- Joins the two ends of a hose into a closed ring, and is the ring's only air inlet.
- Datum: centre of the tee; the hose ends lie along x, the air fitting along +z.
- Hose: silicone tube of 8 mm bore and 10 mm outside in a 0.7 mm nylon sleeve, one end from each side.
- A split collar, 9 mm long, closes round each hose end. Collars start at x = ±5.2. From there the bore is 11 mm for 3.4 mm, opens at 45° to 14 mm, and stays 14 mm.
- The middle rests in a trough of 16 mm diameter, 10 mm wide, on the −y side.
- Air fitting: M5 stub 5 mm long, with a rubber ring of 8.3 mm outside diameter in its shoulder.
- Loads: 500 kPa, which pushes each hose end off with about 49 N; 23 N into the trough. Wet pipe.
- Quantity: 10 a year.

Both hose ends share one axis, so the tee is turned from acetal bar; the inlet is then milled, drilled and tapped. Acetal takes an M5 thread and does not corrode.

Each barb has an 8.2 mm shank. Inside an 11 mm collar that leaves 1.4 mm for 1.7 mm of tube and cloth, a squeeze of 18%. Behind the barb's tapered nose stands an 11.2 mm bead, wider than the collar's bore. Its 45-degree back faces the collar's cone, so air that pushes the hose off wedges it tighter.

The middle is a plain cylinder, 16 mm across and 10.4 mm long: it fills the trough and spaces the collars.

A flat 6.5 mm from the axis is 10.4 × 9.3 mm, enough for the 8.3 mm sealing ring. The thread is 6.5 mm deep for a 5 mm stub, and the drill goes on to 8 mm, into the 3 mm bore that feeds both ends.

The model, in CadQuery:

```python
"""Tee. The port screws straight into it, finger tight and a sixth of a turn, and seals on the flat."""

import math
import cadquery as cq

M5 = 5
BEAD_D = 11.2
BEAD_LAND = 0.4
TEE_D = 16
TEE_W = 10.4
TEE_FLAT = 6.5
TEE_BORE, TEE_BARB_D, TEE_BEAD_AT, TEE_NOSE_D, TEE_TAP_DEPTH, TEE_DRILL_DEPTH = 3, 8.2, 4, 7.4, 6.5, 8
COLLAR_LENGTH = 9
TEE_END = TEE_W / 2 + COLLAR_LENGTH
M5_CORE = 4.2


def tee_bead(lift):
    """(radius, distance from the tee's body) along a barb up to the crest of its bead, or along a layer that lies so far over it."""
    shank, crest = TEE_BARB_D / 2 + lift, BEAD_D / 2 + lift
    foot, rise = TEE_BEAD_AT - lift * math.tan(math.radians(22.5)), crest - shank
    return [(shank, 0), (shank, foot), (crest, foot + rise), (crest, TEE_BEAD_AT + rise + BEAD_LAND)]


def tee_outline():
    """(radius, distance from the middle) along one half of the tee."""
    return [(r, TEE_W / 2 + z) for r, z in ((TEE_D / 2, 0), *tee_bead(0), (TEE_NOSE_D / 2, COLLAR_LENGTH))]


half = [*tee_outline(), (TEE_BORE / 2, TEE_END)]
tee = (
    cq.Workplane("XY")
    .polyline([(x, r) for r, x in half] + [(-x, r) for r, x in half[::-1]])
    .close()
    .revolve(360, (0, 0, 0), (1, 0, 0))
    .cut(
        cq.Workplane("XY", origin=(0, 0, TEE_FLAT))
        .box(TEE_W, TEE_D, TEE_D, centered=(True, True, False))
    )
    .faces(">Z")
    .workplane(origin=(0, 0, 0))
    .cboreHole(M5_CORE, M5, TEE_TAP_DEPTH, TEE_DRILL_DEPTH)
)

result = tee
```
